- Foot of the upper spine of a serving robot. It lets the spine be bolted on at the waist.
- Datum: spine axis; x across, y rearward.
- Above: a 40 × 40 × 2 steel tube, centred, welded on.
- Below: a flat flange with M6 threads at (±50, ±29). Cap screws with 10 mm heads are driven straight down from above.
- Beside it: other screw heads on the flange from x ±81 outward; cables pass upward behind y 50.
- Load: 27 N m bending the spine forward, from the tray.
- Dry interior. Yearly need: 200.

This piece spreads a tube's bending moment to four screws, so a flat plate is enough. It is laser cut from 6 mm S235, which welds readily to the tube, and is powder coated with it.

The screw rows are 58 apart, so the moment pulls each of two screws with 27,000 / 58 / 2 = 233 N. From the tube's corner to a screw is about 31 mm. Taken on a strip only 40 wide, that gives 233 × 31 / (40 × 6² / 6) = 30 MPa.

The outline is 124 × 80 with 6 mm corners. It leaves 12 mm from a screw's centre to the ends and 11 to the sides, ends 19 short of the neighbouring heads, and stays 10 ahead of the cables. The screw holes are 6.6. A 16 mm vent opens into the tube.

CAD program (build123d, mm):

```python
"""Spine foot."""

from build123d import *

CLEAR = {3: 3.4, 4: 4.5, 5: 5.5, 6: 6.6, 8: 9}
WAIST_T = 6
WAIST_Y = 40
WAIST_VENT = 16
SPINE_FOOT_W = 124
WAIST_BOLTS = [(x, y) for x in (-50, 50) for y in (-29, 29)]  # a driver passes before and behind the shoulder bars, which run out sideways from the tube higher up, within y ±20


def holes(*sets):
    """A sketch of discs, to be subtracted as round holes. Each set: a diameter and its places."""
    return Sketch() + [Pos(*spot) * Circle(d / 2, mode=Mode.PRIVATE) for d, spots in sets for spot in spots]


def plate(width, length, radius, thick, *cut):
    with BuildPart() as flat:
        with BuildSketch():
            RectangleRounded(width, length, radius)
            add(holes(*cut), mode=Mode.SUBTRACT)
        extrude(amount=thick)
    return flat.part


result = plate(SPINE_FOOT_W, 2 * WAIST_Y, 6, WAIST_T, (CLEAR[6], WAIST_BOLTS), (WAIST_VENT, [(0, 0)]))
```
